Behind a hatch in a toy robot's back, three sensor boards and a speaker need a place, and the shoulder above needs a prop against a plug's 35 N push near the chest. In mm from the centre line, the chest's face and the table: the back sheet's inner face is at 39, with upright slots 1.6 wide, 42 out, from 199 to 210.3 and from 220 to 231.3 high; the shoulder's underside is at 244, and from 16.5 out hooks hang below it, down to 238.9. The speaker is 24 across and sits at 218, facing rearward. The boards are 1 thick and hang edge-on at −27, 0 and 27, on a sheet whose top is at 197, each by a 10 long slot in its front edge that holds a small nib. The hatch is 76 wide, with two holes 8.2 × 1.6, 13.5 out at 196.5, by which it must stay shut and open at a light pull. One per robot, 10,000 a year, fitted without tools; it goes in from behind on the back sheet, between the side walls' lips, which begin 45 out.

One die-cut, creased blank of 1 mm card does all four jobs.

Its upright web, 4.5 mm behind the chest's face, holds the speaker in a 23.8 mm hole, a light press fit. A 31 mm wide post on the web reaches the shoulder's underside close to where the plug pushes.

Two flanges fold back and hook into the back sheet. The hooks slide down 5 mm, so the push seats them. If the chest took no share, their four necks would bear 35/4 = 8.8 N/mm² on the slots' ends, which is to be tested. The post stands 34.5 mm in front of the back sheet, so the push would also tip the rack with 35 × 34.5 = 1200 N·mm. Over the 27 mm from the flanges' feet to the upper hooks, that pulls each of these two with 1200/27/2 = 22 N, which is to be tested too.

The shelf folds from the web's lower edge, and its tabs lock into the flanges. Three slots, open to the rear, cross the boards' own slots, and a 3 mm hole under each nib keeps the board from sliding out.

Two slender forks on the shelf pass through the hatch. Their 45° ramps let go at a light pull.

CAD program (FreeCAD, mm):

```python
"""Module rack. Hooks into the back. Its web seats the speaker and props the shoulder against the plug's push."""

import math
import FreeCAD as App
import Part
from FreeCAD import Vector

T = 1
CREASE_R = T  # inside a fold
FOLD = CREASE_R + T  # outside a fold
PLAY = 0.3  # between two sheets that slide past each other
TIGHT = 0.1  # where a lock seats
SLOT_W = T + 0.6
RELIEF = 3  # the narrowest waste beside a tab or prong
HOOK, SMALL_HOOK = 10, 6  # width of the shelf's tabs; necks of the hooks, which pass their slots freely and are then slid home
HOOK_H, SLIDE, HOOK_LEAD = 5, 5, 1.5  # a hook's depth, its slide and its lead-in
PRONG_L = 26  # a prong bends in the card's plane; the hatch's are only 2.5 wide: 0.4% strain over the catch, at 0.4 N
CATCH, BARB_L = 0.8, 5  # how far a barb stands past its slot, and its lead-in
LIP = 11  # the side walls' lips, which the shelf's tabs pass on the way in
TAB_INSET = 6  # from an outer sensor board to the shelf's stop for the hatch
BODY_W, BODY_D = 112, 40
SHOULDER_Z = 245
BACK_Y = BODY_D - T
HATCH_FORK_X, HATCH_FORK, HATCH_RAMP = 13.5, 8, 45
SENSOR_W = 30
SENSOR_X = (-27, 0, 27)  # motion, temperature, light: they hang edge-on behind the hatch
LAP_L = 10
NIB_IN = 2.5
SPEAKER_D = 24
SPEAKER_Z = 218
RACK_W, RACK_Y, RACK_Z, RACK_POST_W = 85, 4.5, (191, 226), 31
RACK_SHELF_Z, RACK_HOOKS = 196, (202, 223)
SENSOR_Y = BACK_Y - PLAY - SENSOR_W / 2
LAP_MID = SENSOR_Y - SENSOR_W / 2 + LAP_L  # where the slots of sensor and shelf meet
X, Y, Z = Vector(1, 0, 0), Vector(0, 1, 0), Vector(0, 0, 1)


def at_x(sheet, x):
    """Stands a flat sheet up in y, z; its thickness goes toward +x."""
    return sheet.transformed(App.Placement(Vector(x, 0, 0), App.Rotation(Vector(1, 1, 1), 120)).toMatrix())


def at_y(sheet, y):
    """Stands a flat sheet up in x, z; its thickness goes toward the front."""
    return sheet.transformed(App.Placement(Vector(0, y, 0), App.Rotation(X, 90)).toMatrix())


def at_z(sheet, z):
    """Lays a flat sheet in x, y; its thickness goes upward."""
    return sheet.translated(Vector(0, 0, z))


def moved(sheet, u, v, toward):
    """Turns a flat sheet toward that angle, then moves it to u, v."""
    return sheet.rotated(Vector(0, 0, 0), Z, toward).translated(Vector(u, v, 0))


def both_sides(shape):
    """The shape and its mirror image across the middle of the rack."""
    return [shape, shape.mirror(Vector(0, 0, 0), X)]


def panel(u0, u1, v0, v1):
    """A rectangular sheet between its edges."""
    return Part.makeBox(u1 - u0, v1 - v0, T, Vector(u0, v0, 0))


def outline(*corners):
    """A straight-edged sheet."""
    points = [Vector(u, v, 0) for u, v in corners]
    return Part.Face(Part.makePolygon(points + points[:1])).extrude(Z * T)


def hook(u, v, toward, nose, neck):
    """A hook with its root at u, v, standing out toward that angle; its nose points to the left (1) or right (-1), behind a sheet that fills its throat."""
    throat = T + TIGHT
    heel, toe, top = -neck / 2, neck / 2 + SLIDE - PLAY, throat + HOOK_H
    corners = [(0, heel), (top - HOOK_LEAD, heel), (top, heel + HOOK_LEAD), (top, toe - HOOK_LEAD), (top - HOOK_LEAD, toe),
               (throat + T, toe), (throat, toe - HOOK_LEAD), (throat, neck / 2), (0, neck / 2)]
    return moved(outline(*[(a, nose * b) for a, b in corners]), u, v, toward)


def fork(u, v, toward, ramp, wide):
    """Two prongs that spring together to pass a sheet at u, v, toward that angle. Square barbs are pinched to let go; ramped ones are pulled."""
    reach, barb = T + TIGHT, wide / 2 + TIGHT + CATCH
    crest = reach + (TIGHT + CATCH) * math.tan(math.radians(90 - ramp))
    prong = [(reach - PRONG_L, RELIEF / 2), (crest + BARB_L, RELIEF / 2), (crest + BARB_L, wide / 2 - T), (crest, barb), (reach, wide / 2), (reach - PRONG_L, wide / 2)]
    prongs = Part.makeCompound([outline(*prong), outline(*[(a, -b) for a, b in prong])])
    return moved(prongs, u, v, toward)


def fork_room(u, v, toward, wide):
    """What is cut out of a panel, so that its fork stands free."""
    return moved(panel(T + TIGHT - PRONG_L, 0, -wide / 2 - RELIEF, wide / 2 + RELIEF), u, v, toward)


def lock_slot(u, v, along, neck, wide=SLOT_W):
    """The slot for a fork or a plain tab, lying at that angle."""
    return moved(panel(-neck / 2 - TIGHT, neck / 2 + TIGHT, -wide / 2, wide / 2), u, v, along)


def crease(corner, length, one, other):
    """A square fold. corner: the middle of its outer edge, as if it were sharp; one, other: the ways in which the two panels leave it."""
    along = one.cross(other) * length
    centre = Vector(*corner) + (one + other) * FOLD - along * 0.5
    middle = (one + other) * math.sqrt(0.5)
    outer, inner = [Part.Arc(centre - one * r, centre - middle * r, centre - other * r).toShape() for r in (FOLD, CREASE_R)]
    start, end = [Part.makeLine(centre - way * FOLD, centre - way * CREASE_R) for way in (one, other)]
    return Part.Face(Part.Wire([outer, end, inner, start])).extrude(along)


side, web_z, shelf_end = RACK_W / 2, RACK_SHELF_Z + FOLD, LAP_MID + LAP_L
flat, tab_y = side - FOLD, (LAP_MID + BACK_Y) / 2

# web
web = panel(-flat, flat, web_z, RACK_Z[1])
web = web.fuse(panel(-RACK_POST_W / 2, RACK_POST_W / 2, web_z, SHOULDER_Z - T))
web = web.cut(Part.makeCylinder(SPEAKER_D / 2 - TIGHT, T, Vector(0, SPEAKER_Z, 0)))
web = at_y(web, RACK_Y + T)
side_fold = crease((side, RACK_Y, (web_z + T + RACK_Z[1]) / 2), RACK_Z[1] - web_z - T, -X, Y)

# flange
flange = panel(RACK_Y + FOLD, BACK_Y, web_z + T, RACK_Z[1])
flange = flange.fuse(panel(RACK_Y + FOLD + T, BACK_Y, RACK_Z[0], web_z + T))
flange = flange.cut(lock_slot(tab_y, RACK_SHELF_Z + T / 2, 0, HOOK))
flange = flange.multiFuse([hook(BACK_Y, z, 0, -1, SMALL_HOOK) for z in RACK_HOOKS])
flanges = [at_x(flange, x) for x in (-side, side - T)]
shelf_fold = crease((0, RACK_Y, RACK_SHELF_Z), 2 * flat, Z, Y)

# shelf
shelf = panel(-flat, flat, RACK_Y + FOLD, shelf_end)
stop = panel(SENSOR_X[-1] + TAB_INSET, side - T - PLAY, LAP_MID, BACK_Y)  # the hatch shuts against it
tab_end = BODY_W / 2 - LIP - PLAY
tab = panel(flat, tab_end, tab_y - HOOK / 2, tab_y + HOOK / 2)
tab = tab.makeFillet(T, [e for e in tab.Edges if abs(e.CenterOfMass.x - tab_end) < 0.01 and e.Length < HOOK / 2])
shelf = shelf.multiFuse(both_sides(stop) + both_sides(tab))
waste = []
for x in SENSOR_X:
    waste.append(panel(x - SLOT_W / 2, x + SLOT_W / 2, LAP_MID, shelf_end))
    waste.append(outline((x, shelf_end - RELIEF), (x + HOOK_LEAD, shelf_end), (x - HOOK_LEAD, shelf_end)))
    waste.append(Part.makeCylinder(RELIEF / 2, T, Vector(x, LAP_MID - LAP_L + NIB_IN, 0)))
for x in (-HATCH_FORK_X, HATCH_FORK_X):
    waste.append(fork_room(x, BACK_Y, 90, HATCH_FORK))
for piece in waste:
    shelf = shelf.cut(piece)
shelf = shelf.multiFuse([fork(x, BACK_Y, 90, HATCH_RAMP, HATCH_FORK) for x in (-HATCH_FORK_X, HATCH_FORK_X)])
shelf = at_z(shelf, RACK_SHELF_Z)

rack = web.multiFuse([shelf_fold, shelf] + both_sides(side_fold) + flanges)

result = rack.removeSplitter()
Part.show(result)
```
